- Lower half of a drone's arm hinge. It holds the pin's lower end and lets the arm's leads pass into the body.
- Datum: hinge axis, x outboard, y aft, z up from the ground.
- Shoulder above: rim z 10.3, outline through (4.2, −11.7), (4.2, −6.6), (7.4, −2.2), (7.4, 13.6), (−7.5, 20.6), the first four corners rounded to 3.6, 3.8, 5.2 and 3 mm, to be met flush.
- On that rim: a 4.2 mm boss with 1.6 mm pilot at (−3.8, 13.1), reaching z 8.8, and a 2.6 mm dowel at (2.6, 10.7), reaching z 7.5.
- Pin: 2.95 mm, head 5.5 x 1.5 mm, head's upper face at z 7.0.
- Arm's thrust washer: 8 mm wide, underside z 10.1. The arm swings 120° above it.
- Body's flank at x −7.7. Leads cross it at y −9.5 to 8.
- Loads: 57 N down on the washer, 132 N sideways from the pin.
- Ground at z 0; dry outdoor use.
- 100,000 a year.

The sideways pull of the pin decides this part. A screw in a clearance hole would let the plate creep, so the shoulder's boss enters a 1.5 mm deep socket round the screw, and the dowel enters a second one. Both fit within 0.1 mm.

It is a PC-ABS moulding: a dish with a 1.4 mm floor at z 4 and 1.2 mm walls, level with the shoulder's outline. The pin's boss is 8.3 mm wide, so it carries the whole washer. The pin bears on 3.1 mm of it: 132 / (2.95 x 3.1) = 14 MPa, well below yield. The head sits in a recess from below, and as it supports the same boss, the 57 N goes straight back into the pin.

The rest of the dish stays hollow, and the wall facing the body is cut away from y −9.5 to 8. The leads drop into the dish beside the pin and leave through that gap.

The model, in CadQuery:

```python
"""Left rear cheek plate, in the aircraft's axes: the hinge axis is at x 29, y 60.5, and z is the height over the ground."""

from math import atan2, cos, radians, tan
import cadquery as cq

WALL = 1.4
THIN_WALL = 1.2
DRAFT, DEEP_DRAFT = 1.0, 0.6
SHELL_SCREW = dict(clear=2.3, bore=4.2, boss=4.2, tower=6.6)
BELLY_Z = 4.0
BELLY_SEAM_Z = 10.3
FLANK_X = 21.0
HAUNCH_PLAN = [(16.5, 49), (33, 49, 3.4), (33, 54, 4), (36.2, 58.4, 5), (36.2, 74, 2.8), (16.5, 83.3)]
HAUNCH_BEVEL_Z = 27.5
CHEEK_SPIGOT, DOWEL_D, DOWEL_LONG, DOWEL_BOSS = 1.5, 2.6, 2.8, 4.6
REAR_CHEEK_X, REAR_LEAD_WAY = FLANK_X + 0.5, (51.0, 68.5)
REAR = dict(hinge=(29.0, 60.5), neck=(10.6, 20.0), spring_top=28.3, cheek_screw=(25.2, 73.6), dowel=(31.6, 71.2))
ARM_GAP = 0.3
PIN_HEAD_D = 5.5
PIN_SEAT = 21.3
CHEEK_BORE = 3.1
SHIM_D = 8.0
SHIM = 0.5


def slope(angle):
    return tan(radians(angle))


def corners_of(plan):
    """Each corner with its radius, the ways in and out, and the angle by which the outline turns there, counter-clockwise."""
    for before, here, after in zip(plan[-1:] + plan[:-1], plan, plan[1:] + plan[:1]):
        at = cq.Vector(here[0], here[1], 0)
        into = (at - cq.Vector(before[0], before[1], 0)).normalized()
        out = (cq.Vector(after[0], after[1], 0) - at).normalized()
        yield at, here[2], into, out, atan2(into.cross(out).z, into.dot(out))


def inset(plan, by):
    moved = []
    for at, radius, into, out, turn in corners_of(plan):
        at = at + cq.Vector(-into.y - out.y, into.x + out.x, 0) * (by / (1 + cos(turn)))
        moved.append((at.x, at.y, max(radius - by * (1 if turn > 0 else -1), 0.2)))
    return moved


def outline(plan, z=0):
    """The closed outline of a plan, at height z."""
    wire = cq.Workplane("XY", origin=(0, 0, z))
    for i, (at, radius, into, out, turn) in enumerate(corners_of(plan)):
        reach = radius * tan(abs(turn) / 2)
        start, end = at - into * reach, at + out * reach
        middle = at + (out - into).normalized() * (radius / cos(turn / 2) - radius)
        wire = wire.lineTo(start.x, start.y) if i else wire.moveTo(start.x, start.y)
        wire = wire.threePointArc((middle.x, middle.y), (end.x, end.y))
    return wire.close()


def pad(plan, z0, z1, draft=DRAFT):
    return outline(plan, z0).extrude(z1 - z0, taper=draft)


def post(x, y, d, z0, z1, draft=DRAFT):
    height, way = abs(z1 - z0), cq.Vector(0, 0, z1 - z0)
    if draft:
        return cq.Solid.makeCone(d / 2, d / 2 - height * slope(draft), height, cq.Vector(x, y, z0), way)
    return cq.Solid.makeCylinder(d / 2, height, cq.Vector(x, y, z0), way)


# The plan of the shoulder, as it lies at the rim
(x0, y0, _), (x1, y1) = HAUNCH_PLAN[-2:]
inner = REAR_CHEEK_X + (HAUNCH_BEVEL_Z - BELLY_SEAM_Z) * slope(DEEP_DRAFT)
plan = inset(
    [(inner, HAUNCH_PLAN[0][1], 0.8), *HAUNCH_PLAN[1:-1], (inner, y0 + (inner - x0) * (y1 - y0) / (x1 - x0), 0.8)],
    (BELLY_SEAM_Z - HAUNCH_BEVEL_Z) * slope(DEEP_DRAFT),
)

# A drafted block, bevelled at the underside
bevel = 0.5
bevel_z = BELLY_Z + bevel
plate = pad(plan, BELLY_SEAM_Z, bevel_z, DEEP_DRAFT).union(
    pad(inset(plan, (BELLY_SEAM_Z - bevel_z) * slope(DEEP_DRAFT)), bevel_z, BELLY_Z, 45)
)
plate = plate.cut(pad(inset(plan, THIN_WALL), BELLY_SEAM_Z, BELLY_Z + WALL))

# the leads' way in
lead_top = BELLY_SEAM_Z + 0.1
lead_high = lead_top - (BELLY_Z + WALL)
lead_flare = 2 * lead_high * slope(DRAFT)
plate = plate.cut(
    cq.Workplane("XY", origin=(REAR_CHEEK_X + 0.75, sum(REAR_LEAD_WAY) / 2, lead_top))
    .rect(3.5 + lead_flare, REAR_LEAD_WAY[1] - REAR_LEAD_WAY[0] + lead_flare)
    .extrude(-lead_high, taper=DRAFT)
)

# The bosses of a lower cheek: the shim lies on one and the pin's head in it.
neck = REAR["neck"][0]
top, seat = neck - ARM_GAP, REAR["spring_top"] - PIN_SEAT
screw_seat = top - CHEEK_SPIGOT - WALL
plate = (
    plate
    .union(post(*REAR["hinge"], SHIM_D + 0.3, neck - SHIM, BELLY_Z + 0.5, -DRAFT))
    .union(post(*REAR["cheek_screw"], SHELL_SCREW["tower"], top, BELLY_Z + 0.5, -DRAFT))
    .union(post(*REAR["dowel"], DOWEL_BOSS, top, BELLY_Z + 0.5, -DRAFT))
    .cut(post(*REAR["hinge"], PIN_HEAD_D + 0.4, seat, BELLY_Z - 0.1, -DRAFT))
    .cut(post(*REAR["hinge"], CHEEK_BORE, seat - 0.1, neck, 0))
    .cut(post(*REAR["cheek_screw"], SHELL_SCREW["boss"] + 0.08, top - CHEEK_SPIGOT, top + 0.1, -DRAFT))
    # A counterbore from the mouth to where the head bears, and the clearance hole beyond.
    .cut(post(*REAR["cheek_screw"], SHELL_SCREW["bore"], screw_seat, BELLY_Z - 0.1, -DEEP_DRAFT))
    .cut(post(*REAR["cheek_screw"], SHELL_SCREW["clear"], screw_seat, top, 0))
    .cut(post(*REAR["dowel"], DOWEL_D + 0.08, top + 0.1, top - DOWEL_LONG - 0.3, DEEP_DRAFT))
)

result = plate
```
